A servo's case needs its lower lid, which also supports the circuit board. Heights are given below the seam with the case, and positions from its centre.

- Case: 20 x 40.5 mm outside; its rebate is 17.6 x 38.1 mm and 1.5 mm deep.
- Board: 16.4 x 29.4 x 1 mm, centred, underside at 2.3 mm. Two legs, 2.6 mm wide in x, press it down at x = ±6.7, y = -13.7; elsewhere it hangs from the motor's solder tabs, which must not be strained. The tabs end at 3.3 mm.
- Screws: four, 2 mm with 3.4 x 1.3 mm heads, at (±7.5, ±17.75). The heads bear at 2.7 mm and must not stand out.
- Lead: a rubber grommet leaves through the -y wall, just under the seam. Its neck is 6.2 x 3.4 mm when free and 1.25 mm long, and wants about 0.2 mm of squeeze a side.
- Depth: 6.5 mm at most.
- Quantity: 100,000 a year.

This is a shallow tray with all its detail along one direction, so it is moulded in PA6-GF30 and parted at the seam. It is 5.5 mm deep with a 1.3 mm floor, which stays 0.9 mm clear of the solder tabs.

The board rests on ribs 1 mm wide that reach 0.9 mm under its edges. Only the pair at y = -13.7, beneath the legs, touches it. The other two pairs lie 0.25 mm lower: they catch the board in a knock but never push against the motor's joints.

Each screw has a corner boss with a counterbore 2.8 mm deep, so its head sits 1.5 mm inside the surface. Spigots at the four corners rise 1.3 mm into the case with 0.05 mm of play a side. They locate the lid and leave the middle open for board and wires. The rebate is 1.5 mm deep, which leaves 0.2 mm above them: if they were just as high, one moulded slightly long would hold the seam open.

The notch is 5.8 x 3 mm and open at the seam, so the grommet drops in and the closed case squeezes it.

The model, in CadQuery:

```python
"""Bottom cover, the way up it is fitted: its outer face is at z = 0, and the seam with the case at z = 5.5."""

import cadquery as cq

CASE_W = 20
CASE_L = 40.5
CASE_BEVEL = 0.5
WALL = 1.2
DRAFT = 1
CORE_DRAFT = 0.5
BOTTOM_H = 5.5
MIDDLE_H = 21.8
SEAM_Z = BOTTOM_H + MIDDLE_H
ROOM_W, ROOM_L = CASE_W - 2 * WALL, CASE_L - 2 * WALL
SCREW_X, SCREW_Y = 7.5, 17.75  # four case screws from below
SCREW_D = 2
SCREW_SEAT_Z = 2.8
SCREW_CLEAR_D = 2.4
SCREW_BORE_D = 3.6
BOTTOM_SPIGOT_H = 1.3  # 0.2 less than the depth of the case's rebate, so that the seam closes first
SPIGOT_PLAY = 0.05
END_FLOAT = 0.25
EDGE_BREAK = 0.1
LEAD_IN = 0.3
MOTOR_L = 18
PAD_T = 0.3
BOARD_T = 1
DECK_H = 2.5
DECK_SINK = 2.3  # the deck that carries the motor has its upper face this far under the case's upper seam, SEAM_Z
EDGE_R = 0.3
FLOOR_T, BOTTOM_BOSS_R = 1.3, 2.6
REST_W, REST_X, REST_PITCH = 1, 7.3, 13.7  # ribs under the board's edges: the pair at the lead bears it, the others catch it in a knock
NOTCH_W, NOTCH_H, NECK_L = 5.8, 3, 1.25
DECK_Z = SEAM_Z - DECK_SINK
DECK_FOOT_Z = DECK_Z - DECK_H
MOTOR_TAIL_Z = DECK_FOOT_Z - MOTOR_L
BOARD_Z = MOTOR_TAIL_Z - PAD_T - BOARD_T
SCREW_PLACES = [(sx * SCREW_X, sy * SCREW_Y) for sy in (-1, 1) for sx in (-1, 1)]


def level(z):
    return cq.Workplane("XY", origin=(0, 0, z))


def case_outline():
    return cq.Sketch().rect(CASE_W, CASE_L).vertices().chamfer(CASE_BEVEL).reset()


def corner_blocks(radius):
    """The case's four corners, as far in as a circle of this radius about each screw."""
    size = CASE_W / 2
    return (
        cq.Sketch()
        .rarray(2 * (SCREW_X - radius) + size, 2 * (SCREW_Y - radius) + size, 2, 2)
        .rect(size, size)
        .reset()
        .vertices()
        .fillet(radius)
        .reset()
    )


def spigot_outline():
    """What enters the middle case's rebates, and passes the screws."""
    return (
        cq.Sketch()
        .rect(ROOM_W - 2 * SPIGOT_PLAY, ROOM_L - 2 * SPIGOT_PLAY)
        .face(corner_blocks(SCREW_CLEAR_D / 2), mode="s")
    )


def outer_edges(edges):
    """Those that lie on the sides and ends of a spigot."""
    return edges.filter(
        lambda e: max(abs(e.Center().x) - ROOM_W / 2, abs(e.Center().y) - ROOM_L / 2) > -2 * SPIGOT_PLAY
    )


def bottom_cover_room():
    """The hollow for the board, less the screw bosses and the board's rests."""
    outline = cq.Sketch().rect(ROOM_W, ROOM_L).face(corner_blocks(BOTTOM_BOSS_R), mode="s")
    room = level(BOTTOM_H).placeSketch(outline).extrude(FLOOR_T - BOTTOM_H, taper=CORE_DRAFT)
    for y, top in ((-REST_PITCH, BOARD_Z), (0, BOARD_Z - END_FLOAT), (REST_PITCH, BOARD_Z - END_FLOAT)):
        rests = (
            level(top)
            .center(0, y)
            .rarray(2 * REST_X + WALL * 2, 1, 2, 1)
            .rect(WALL * 2, REST_W)
            .extrude(-BOARD_Z)
        )
        room = room.cut(rests)
    # notch for the grommet
    notch = level(BOTTOM_H).center(0, -ROOM_L / 2).rect(NOTCH_W, 2 * NECK_L).extrude(-NOTCH_H)
    return room.union(notch)


cover = (
    level(BOTTOM_H)
    .placeSketch(case_outline())
    .extrude(-BOTTOM_H, taper=DRAFT)
    .faces("<Z")
    .edges()
    .fillet(EDGE_R)
    .cut(bottom_cover_room())
)

# a spigot at each corner
spigots = (
    level(BOTTOM_H)
    .placeSketch(spigot_outline().face(corner_blocks(BOTTOM_BOSS_R), mode="i"))
    .extrude(BOTTOM_SPIGOT_H)
)
cover = cover.union(spigots)
cover = outer_edges(cover.faces(">Z").edges()).chamfer(LEAD_IN)

bores = (
    level(0)
    .pushPoints(SCREW_PLACES)
    .circle(SCREW_BORE_D / 2)
    .extrude(SCREW_SEAT_Z)
)
bores = (
    level(SCREW_SEAT_Z)
    .pushPoints(SCREW_PLACES)
    .circle(SCREW_BORE_D / 2)
    .extrude(-SCREW_SEAT_Z, taper=-CORE_DRAFT)
)
holes = level(0).pushPoints(SCREW_PLACES).circle(SCREW_D / 2 + EDGE_BREAK).extrude(BOTTOM_H)

result = cover.cut(bores).cut(holes)
```
